Two upright plates carry each rubber track of a cleaning robot, and their bearing seats must line up. We need the bar that sets the plates 106 mm apart and locates them; two bars serve each track.

Measure from the bar's axis. Both plates have a 12 mm bore on it: right through the 7.94 mm inner plate, 3.4 mm deep in the 6.35 mm outer one. An M8 screw comes through each plate. A channel with the track's support rollers hangs below. Its flat top lies 10 mm under the axis, and two M6 screws, 16 mm either side of mid-length, pull it up from above.

When the robot is lifted by its handle, the bar sees about 15 N m of bending at its inner end. It works outdoors and gets wet. Quantity: 1,200 a year.

The bar has to space, locate and carry. Square 20 mm 6061 bar gives a flat face exactly 10 mm under the axis for the channel, so only the ends need turning after sawing.

Each end gets a shoulder and a spigot of 11.97 mm, 3 mm long. The shoulders set the 106 mm. The spigots fit the 12 mm bores with 0.03 mm of play and stop 0.4 mm short of the blind seat's floor, so the plate always lands on the shoulder.

M8 threads reach 20 mm past each shoulder, two and a half diameters. Two vertical 6.6 mm holes, 32 mm apart, pass the M6 screws and lie clear of the tapped ends.

Even if the full 15 N m reached a hole, the section left, 13.4 x 20 mm, would see 15,000 × 6 / (13.4 × 20²) = 17 MPa. The bar is tumbled and anodised against the wet.

The model, in build123d:

```python
"""Spacer bar. Along z, with the robot's vertical along y; its shoulders lie on z = 0 and a track's gap higher."""

from build123d import *

G14 = 13.16  # major diameter of G1/4, ISO 228
PITCH = {3: 0.5, 4: 0.7, 5: 0.8, 6: 1, 8: 1.25, 10: 1, G14: 1.337}
CORE = {3: 2.5, 4: 3.3, 5: 4.2, 6: 5, 8: 6.8, 10: 9, G14: 11.8}
CLEAR = {3: 3.4, 4: 4.5, 5: 5.5, 6: 6.6, 8: 9}
POINT = 0.3  # a 118 degree drill's point, in diameters
TRACK_GAP = 106  # between the plates of one track
BAR = 20
BAR_TAP = 20
SPIGOT_D = 12
SPIGOT_L = 3
SPIGOT_PLAY = 0.03
CHANNEL_SCREW_X = 16
UP = (Align.CENTER, Align.CENTER, Align.MIN)
X, Y, Z = Vector(1, 0, 0), Vector(0, 1, 0), Vector(0, 0, 1)


def facing(at, way, x=None):
    """The place at a point, with its z along way."""
    return Plane(Vector(at), x_dir=x or (Y if abs(Vector(way).X) > 0.99 else X), z_dir=way).location


def holes(places, d, depth=60):
    """Plain holes about the z of each place."""
    with Locations(*places):
        Cylinder(d / 2, depth, mode=Mode.SUBTRACT)


def revolved(profile):
    """A round body from its half section (r, z)."""
    with BuildPart() as body:
        with BuildSketch(Plane.XZ):
            Polygon(*profile, align=None)
        revolve(axis=Axis.Z)
    return body.part


def drill_depth(m, depth):
    return depth + 3 * PITCH[m]


def tapped(places, m, depth):
    """Blind tapped holes that go in against the z of each place."""
    r, floor = CORE[m] / 2, drill_depth(m, depth)
    hole = revolved([(0, 1), (m / 2, 1), (m / 2, -depth), (r, -depth), (r, -floor), (0, -floor - POINT * 2 * r)])
    with Locations(*places):
        add(hole, mode=Mode.SUBTRACT)


def rod_profile(d, length, c=0.5):
    return [(0, 0), (d / 2 - c, 0), (d / 2, c), (d / 2, length - c), (d / 2 - c, length), (0, length)]


length = TRACK_GAP + 2 * SPIGOT_L
with BuildPart() as bar:
    Box(BAR, BAR, TRACK_GAP, align=UP)
    with Locations((0, 0, -SPIGOT_L)):
        add(revolved(rod_profile(SPIGOT_D - SPIGOT_PLAY, length)))
    tapped([facing((0, 0, -SPIGOT_L), -Z), Pos(0, 0, length - SPIGOT_L)], 8, BAR_TAP + SPIGOT_L)
    holes([facing((0, 0, TRACK_GAP / 2 + s * CHANNEL_SCREW_X), Y) for s in (-1, 1)], CLEAR[6])

result = bar.part
```
